- Holds the reflector of a quadcopter's forward lamp and shields it in collisions.
- Datum: lamp axis at the hull's front wall; z forward, y up (mm).
- Reflector: 21.5 diameter, 14.5 long, 20° beam, glued to an LED disc level with the wall's face.
- Fixing: four M2 threads in a heat sink behind the 1.6 wall, at x ±12, y 8 and −9.6. The sink may reach 75 °C.
- Hull front: 41 wide, underside at y −13.7, lower corners chamfered 6.5.
- Air slots in the wall, x 15 to 18.6 on both sides, y −5 to 10, must stay open.
- Above: the base plate's underside at y 13.5, with an opening 26 wide from z 2 to 14 that must be shut. The nose above ends at z 26 near x ±15 and curves back to z 20 in the middle.
- 300 a year.

The housing slips over the reflector from the front, so a plain bore can surround it with 0.3 mm of play all round; the glue on the LED disc keeps it in place, and should the glue fail, bore and lip still hold it. A 22.1 mm bore, 14.8 mm deep, ends in a lip that overlaps the reflector's rim by 0.5 mm and leaves 0.3 mm of end play. From the lip the mouth widens forward, clear of the beam.

I print the housing in PA12 powder on its flange, which keeps the bore round. The tube is 25 mm outside and 17 mm long, with a wall of 1.45 mm, cut to 1.17 mm by the bores for the heads of the two upper screws. That is thin for a piece that meets walls, so six ribs, 1.8 mm thick, brace it against a 3 mm flange. A seventh, underneath, has room to stand only 0.6 to 0.8 mm proud and adds little. The flange follows the hull's outline and is slotted between the ribs where the wall has its air slots. The four screws pass flange and wall into the sink, so one set clamps all three.

A visor 3.2 mm thick lies under the base plate. It shuts the plate's opening and runs forward under the nose, to about z 24 near x ±16 and z 20 in the middle.

CAD program (CadQuery, mm):

```python
"""Lamp housing."""

import math
import cadquery as cq

SIDES = (1, -1)
PLAY = 0.3                                    # round printed pieces that slip into place
M2_BORE = 4.4
M2_FREE = 2.7                                 # clearance hole where a printed piece sets the pitch
PLATE_Z = 39.5
TAIL_Y = 72
HORN_X = 15
HULL = [(-89, 20.5, 12.3, 6.5, 6.5), (-52, 30, 12.3, 6.5, 6.5), (-10, 29.5, 13.3, 5.5, 6), (28, 28, 15, 3.5, 4.5), (60, 26, 17, 3, 4.5), (TAIL_Y, 24, 22, 3, 4.5)]
HULL_FRONT = HULL[0][0]
LAMP_Z = 26
REFLECTOR_D = 21.5
SPOT_H = 14.5
LAMP_D = 25
LAMP_FRONT = -106
FLANGE_T, FLANGE_W, RIBS, RIB_T, RIB_TIPS = 3, 21, 10, 1.8, (15.8, 13.3)
LAMP_VENTS = [[(13.2, -3.2), (19.2, -5.1), (19.2, 5.1), (13.2, 3.2)], [(15, 6.1), (19.2, 7.4), (19.2, 10.1), (15, 10.1)]]   # between the ribs, about the lamp's axis
SINK_HOLES = [(s * 12, y) for s in SIDES for y in (8, -9.6)]


def both_halves(points):
    """A symmetric outline from the points of its +x half."""
    return points + [(-x, y) for x, y in points[::-1]]


def lamp_vents():
    """Vents on both sides of the lamp, about its axis."""
    vents = cq.Workplane("XY")
    for outline in LAMP_VENTS:
        vents = vents.polyline(outline).close()
    return vents.extrude(FLANGE_T).edges("|Z").fillet(0.6).mirror("YZ", union=True)


def make_lamp_housing():
    """About the lamp's axis, z forward from the hull's front wall."""
    top, floor, length = PLATE_Z - LAMP_Z, HULL[0][2] - LAMP_Z, HULL_FRONT - LAMP_FRONT
    housing = (
        cq.Workplane("XY")
        .polyline(both_halves([(FLANGE_W - 7, floor), (FLANGE_W, floor + 7), (FLANGE_W, top)]))
        .close()
        .extrude(FLANGE_T)
        .edges("|Z and (not >Y)")
        .fillet(2)
        .edges(">Z and (not >Y)")
        .chamfer(0.6)
    )
    housing = housing.union(cq.Workplane("XY").circle(LAMP_D / 2).extrude(length))

    for k in range(RIBS):   # long and short ribs in turn; their tips are the lobes of the bezel
        angle, tip = 90 + k * 360 / RIBS, RIB_TIPS[k % 2]
        sine, cosine = math.sin(math.radians(angle)), math.cos(math.radians(angle))
        if sine > 0.5:
            continue
        root = min(FLANGE_W - 1.2, (-floor - 0.6) / abs(sine))
        rib = (
            cq.Workplane(cq.Plane((0, 0, 0), (cosine, sine, 0), (sine, -cosine, 0)))
            .polyline([(11.5, 1), (root, 1), (root, FLANGE_T), (tip, length), (tip - 0.6, length + 2), (11.5, length + 2)])
            .close()
            .extrude(RIB_T / 2, both=True)
        )
        housing = housing.union(rib)

    visor = (   # closes the underside of the nose
        cq.Workplane("XZ", origin=(0, top, 0))
        .polyline(both_halves([(FLANGE_W - 1, 1), (FLANGE_W - 1, length + 4), (HORN_X + 1, length + 7), (8, length + 3)]))
        .close()
        .extrude(3.2)
        .edges("|Y and (not <Z)")
        .fillet(2.5)
    )
    brow = (   # between the tube and the visor
        cq.Workplane("XY", origin=(0, 0, length - 4))
        .polyline([(-LAMP_D / 2, 2), (LAMP_D / 2, 2), (LAMP_D / 2 + 0.5, top - 1), (-LAMP_D / 2 - 0.5, top - 1)])
        .close()
        .extrude(6)
    )
    housing = housing.union(visor).union(brow)

    seat = SPOT_H + PLAY
    bore = (
        cq.Workplane("XZ")
        .polyline([
            (0, 0),
            (REFLECTOR_D / 2 + 0.7, 0),
            (REFLECTOR_D / 2 + PLAY, 0.5),
            (REFLECTOR_D / 2 + PLAY, seat),
            (REFLECTOR_D / 2 - 0.5, seat),
            (REFLECTOR_D / 2 + 1, seat + 8),
            (0, seat + 8),
        ])
        .close()
        .revolve(360, (0, 0), (0, 1))
    )
    screws = cq.Workplane("XY").pushPoints(SINK_HOLES).circle(M2_FREE / 2).extrude(FLANGE_T)
    heads = (
        cq.Workplane("XY", origin=(0, 0, FLANGE_T))
        .pushPoints(SINK_HOLES)
        .circle(M2_BORE / 2)
        .extrude(length + 8)
    )
    return housing.cut(bore).cut(screws).cut(heads).cut(lamp_vents())


result = make_lamp_housing()
```
